A toy aircraft that flies at up to 10 m/s carries two upright fins on its rear deck, which keep it pointing forwards. Design one. The datum is the front end of the fin's seat, at the seat's floor.
- The seat is a lens-shaped recess 73.1 mm long, about 7.3 mm wide and 2.6 mm deep.
- In its floor is a slot 4.6 x 26.6 mm, with rounded corners, which starts 8.7 mm behind the datum. It narrows slightly downwards. The tailplane lies about 4 mm below the floor.
- At least 22 cm² of side area above the deck.
- The carton leaves 63 mm above the seat's floor.
- Side load in the air: 0.2 N at mid height.
- The aircraft is over its mass target, so spare every gram.
- 120,000 a year, half for each side.

Bead foam suits a light surface that will be knocked. The section is the same on both faces, so the mould parts on the middle plane and one shape serves left and right.

The fin stands 53 mm above its seat and tapers from a 73 mm chord to 25 mm. Above the deck that leaves about 50 x 49 = 2,450 mm², or 25 cm². The root fills the recess. Only the foot needs that thickness, so the fin thins to about 4.5 mm at a height of 8 mm and to 3.2 mm from 16 mm up.

A tab 4.5 mm thick and 26.5 mm long at its top, with rounded corners and a slight taper, goes into the slot for gluing. It is 3.9 mm deep, to stop short of the tailplane. The side load makes only 0.2 x 25 = 5 N mm at the root, so tab and recess are there mainly to set the fin upright.

The part in FreeCAD (millimetres):

```python
"""Fin."""

import math
import FreeCAD as App
import Part
from FreeCAD import Vector

SKIN = 3
FIN_CHORD = 73
FIN_THICK = 7.5
FIN_HEIGHT = 53
FIN_TIP_CHORD = 25
FIN_TIP_RAKE = 1
FIN_TAPER = [(3, FIN_THICK), (8, 4.6), (16, 3.2), (FIN_HEIGHT, 3.15)]  # height, thickness; it thins early to spare mass
TAB_LENGTH, TAB_THICK, TAB_DEPTH, TAB_START = 26, 4, 3.9, 9


def flowing(rows, count):
    """Rows at even steps, on curves that pass through the given ones without overshooting them."""
    steps = [math.hypot(b[0] - a[0], max(abs(v - u) for u, v in zip(a[1:], b[1:]))) for a, b in zip(rows, rows[1:])]
    rates = [[(v - u) / h for u, v in zip(a, b)] for a, b, h in zip(rows, rows[1:], steps)]
    slopes = [rates[0], *([2 * p * q / (p + q) if p * q > 0 else 0 for p, q in zip(a, b)] for a, b in zip(rates, rates[1:])), rates[-1]]
    run, out = [sum(steps[:k]) for k in range(len(steps) + 1)], []
    for i in range(count):
        s = run[-1] * i / (count - 1)
        k = min(sum(r <= s for r in run), len(steps)) - 1
        t, h = (s - run[k]) / steps[k], steps[k]
        out.append([(1 + 2 * t) * (1 - t) ** 2 * a + t * (1 - t) ** 2 * h * p + t * t * (3 - 2 * t) * b + t * t * (t - 1) * h * q
                    for a, b, p, q in zip(rows[k], rows[k + 1], slopes[k], slopes[k + 1])])
    return out


def lens(z, leading, chord, thick, sleek=1):
    """The fin's section, round-nosed and blunt at its trailing edge; as sleek falls to 0 it becomes a round-edged plate."""
    turns = [2 * math.pi * (k + 6) / 24 for k in range(24)]
    points = [Vector(math.copysign(abs(math.sin(t)) ** (0.1 + 0.3 * sleek), math.sin(t)) * thick / 2 * (1 + sleek * (0.06 * math.cos(t) - 0.04)), -leading - chord * (1 - math.cos(t)) / 2, z) for t in turns]
    curve = Part.BSplineCurve()
    curve.interpolate(Points=points, PeriodicFlag=True, Parameters=[float(k) for k in range(25)])
    return Part.Wire([curve.toShape()])


def tab_plan(play=0, z=0):
    """The tab's rounded outline at height z."""
    radius = 1.2 + min(play - 0.25, 0)
    x = TAB_THICK / 2 + play - radius
    y = TAB_LENGTH / 2 + play - radius
    middle = -TAB_START - TAB_LENGTH / 2
    corners = [(x, y, 0), (-x, y, 90), (-x, -y, 180), (x, -y, 270)]
    arcs = [Part.makeCircle(radius, Vector(cx, middle + cy, z), Vector(0, 0, 1), a, a + 90) for cx, cy, a in corners]
    lines = [Part.makeLine(a.Vertexes[-1].Point, b.Vertexes[0].Point) for a, b in zip(arcs, arcs[1:] + arcs[:1])]
    return Part.Wire([edge for pair in zip(arcs, lines) for edge in pair])


def make_fin():
    """A swept blade that flows out of its thick root, with a tab below."""
    sunk, narrower = FIN_TAPER[0][0], FIN_CHORD - FIN_TIP_CHORD
    share = lambda z: (z - sunk) / (FIN_HEIGHT - sunk)
    root = Part.makeLoft([lens(z, 0, FIN_CHORD, FIN_THICK) for z in (0, sunk)], True, True)
    blade = Part.makeLoft([lens(z, share(z) * (narrower + FIN_TIP_RAKE), FIN_CHORD - share(z) * narrower, thick, (thick - SKIN) / (FIN_THICK - SKIN)) for z, thick in flowing(FIN_TAPER, 14)], True, False, False, 8)
    draft = TAB_DEPTH * math.tan(math.radians(2.5))
    tab = Part.makeLoft([tab_plan(0.25), tab_plan(0.25 - draft, -TAB_DEPTH)], True, True)
    return root.fuse(blade).fuse(tab).removeSplitter()


result = make_fin()
Part.show(result)
```
